For a toy robot's single driven wheel: the part that takes the drive from an idler and passes it to the wheel's hub.

Datum: the hub's flat face, measured outward along the axle.
- Axle: steel, 2 mm. The wheel turns on it at 179 rpm.
- Idler: nylon, 12 teeth, module 0.75, 20°, face from 0.25 to 2.45, 13.5 mm from the axle. The wheel turns at half its speed.
- Hub: a disc of 9.7 mm radius with three pegs, 1.8 across and 1.4 long, on a radius of 4.2 mm.
- Case boss facing the wheel at 3.9.
- Stay within a radius of 10.2 mm, where a guard and the track's joints pass.
- Order of building: this part goes on the axle first, then the idler on its own pin, then the hub.
- Torque up to 36 mN m if the wheel is held.
- Light grease, indoor dust; keep fingers and fluff out of the teeth from the outer side.
- 50,000 a year.

Half the idler's speed means 24 teeth. I mould the gear in acetal, which runs well on a nylon mate and on steel. At 36 mN m the teeth carry 36 / 9 = 4 N, about 7 MPa at their roots, so strength is not the limit.

The teeth are 2.7 mm wide, a little more than the idler. Outside them a disc of 9.7 mm radius shrouds the mesh, and the hub's disc does the same on the inner side. An idler caught between two shrouds could not be slid in, which is why this gear is separate from the hub and has its own bearing: a 4.2 mm boss with a 2.15 mm bore.

Three holes of 1.9 mm in a 1.1 mm web take the pegs, each loaded with 36 / (3 × 4.2) = 2.9 N. The outer side is hollowed to 12.4 mm across, which leaves a rim 1.9 mm thick under the teeth in place of a solid disc. The rim still cools more slowly than the 1.1 mm web, but it is equally thick all round, so the teeth stay nearly round. The outer face ends 0.2 mm from the case.

The model, in CadQuery:

```python
"""Wheel gear. It has a hub of its own, so it goes on the axle before the idler, and the rest of the wheel after it.

x runs outward along the axle; the flat face of the wheel's hub, the brief's datum, lies at x = 4.7.
"""

import math
import cadquery as cq

DRAFT = 0.7
PLAY = 0.1  # on the diameter, between the hub's pegs and their holes
LEAD_IN = 0.2
RUN_BORE = 2.15
BOSS_D = 4.2
COARSE = 0.75
PRESSURE_ANGLE, ADDENDUM, DEDENDUM, BACKLASH = 20, 0.9, 1.25, 0.16  # the last three in modules
WHEEL_TEETH = 24
SHROUD_R, WHEEL_GEAR_X, WHEEL_FACE_X, WHEEL_BORE = 9.7, (4.7, 7.4), 8.4, 12.4
DOG_R, DOG_D, WHEEL_WEB_T = 4.2, 1.8, 1.1


def sin(degrees):
    return math.sin(math.radians(degrees))


def cos(degrees):
    return math.cos(math.radians(degrees))


def tan(degrees):
    return math.tan(math.radians(degrees))


def polar(radius, degrees):
    return radius * cos(degrees), radius * sin(degrees)


def across(x):
    """Workplane in y and z at level x, facing outward."""
    return cq.Workplane("YZ", origin=(x, 0, 0))


def gear_section(workplane, module, teeth):
    """Involute teeth with radial roots; one tooth points along the sketch's x."""
    pitch = module * teeth / 2
    base, tip, root = pitch * cos(PRESSURE_ANGLE), pitch + ADDENDUM * module, pitch - DEDENDUM * module

    def half(radius):
        roll = math.acos(min(base / radius, 1))
        involute = tan(PRESSURE_ANGLE) - math.radians(PRESSURE_ANGLE) - math.tan(roll) + roll
        return math.degrees(module * (math.pi / 2 - BACKLASH) / (2 * pitch) + involute)

    middle = (base + tip) / 2
    step = 360 / teeth
    outline = workplane.moveTo(*polar(root, -half(base)))
    for k in range(teeth):
        a = k * step
        outline = (
            outline.lineTo(*polar(base, a - half(base)))
            .threePointArc(polar(middle, a - half(middle)), polar(tip, a - half(tip)))
            .lineTo(*polar(tip, a + half(tip)))
            .threePointArc(polar(middle, a + half(middle)), polar(base, a + half(base)))
            .lineTo(*polar(root, a + half(base)))
            .threePointArc(polar(root, a + step / 2), polar(root, a + step - half(base)))
        )
    return outline.close()


DOGS = [polar(DOG_R, 120 * k) for k in range(3)]

start, end = WHEEL_GEAR_X
web = start + WHEEL_WEB_T

gear = gear_section(across(start), COARSE, WHEEL_TEETH).extrude(end - start)
shroud = across(end).circle(SHROUD_R).extrude(WHEEL_FACE_X - end)
recess = across(web).circle(WHEEL_BORE / 2).extrude(WHEEL_FACE_X - web)
boss = across(web).circle(BOSS_D / 2).extrude(WHEEL_FACE_X - web, taper=DRAFT)
gear = gear.union(shroud).cut(recess).union(boss)

# running bore, from the outer face
gear = (
    gear.copyWorkplane(across(WHEEL_FACE_X))
    .moveTo(0, 0)
    .cskHole(RUN_BORE, RUN_BORE + 2 * LEAD_IN, 90)
)

# holes for the hub's pegs, from the datum face
gear = (
    gear.copyWorkplane(across(start).workplane(invert=True))
    .pushPoints(DOGS)
    .cskHole(DOG_D + PLAY, DOG_D + PLAY + 2 * LEAD_IN, 90)
)

result = gear
```
